On each side of a toy building-block car, two 6 mm thick plates meet edge to edge, and this piece joins them so that a child can pull them apart again. Measured along the joint from its middle, one plate has pegs at -14, 0 and 14 mm and the other at -7 and 7 mm, all 4.04 mm across, 3 mm long and on the plates' mid-plane; the edges must stand 4 mm apart, so that the holes on both sides stay on one 7 mm grid. A beam's flat face lies 19 mm from the middle at one end, with an open 4 mm hole opposite the middle of this piece's end, the only loads are the outer plate's weight and handling, and the yearly need is 100,000.

The pegs alternate, so one row of five 4 mm holes at 7 mm pitch serves both plates. Each hole takes a peg from one side only. A 3 mm peg therefore fits within the 4 mm gap, which sets the thickness, and the holes can run straight through.

The bar is 38 mm long, which brings its end up to the beam, and 6.6 mm high. That leaves a wall of 1.3 mm above and below each hole, to stretch round a peg that is 0.04 mm too large. Both mouths have a 0.3 mm lead-in, since pegs enter from either side.

It is moulded in ABS, parted through the middle of its thickness and gated at the middle of one end. Whichever way round the bar is fitted, the gate's vestige, up to 0.5 mm high, then stands in the beam's hole or in the open, and doesn't hold the bar off the beam. At this size it needs no coring.

The model, in CadQuery:

```python
"""Adapter. Takes the staggered pegs of two plates that meet edge to edge."""

import cadquery as cq

PITCH = 7
MARGIN = 5  # last hole to edge
HOLE = 4
CORNER = 0.5
LEAD_IN = 0.3
ADAPTER_H = 6.6
ADAPTER = 2 * PITCH - 2 * MARGIN  # fills the gap between two plates


def span(count):
    return (count - 1) * PITCH + 2 * MARGIN


part = cq.Workplane("XY").box(span(5), ADAPTER_H, ADAPTER).edges("|Z").fillet(CORNER)

# Through holes, with a lead-in at both mouths.
part = (
    part.faces(">Z")
    .workplane(origin=(0, 0, 0))
    .rarray(PITCH, PITCH, 5, 1)
    .hole(HOLE)
    .edges(cq.selectors.RadiusNthSelector(-1))
    .chamfer(LEAD_IN)
)

result = part
```
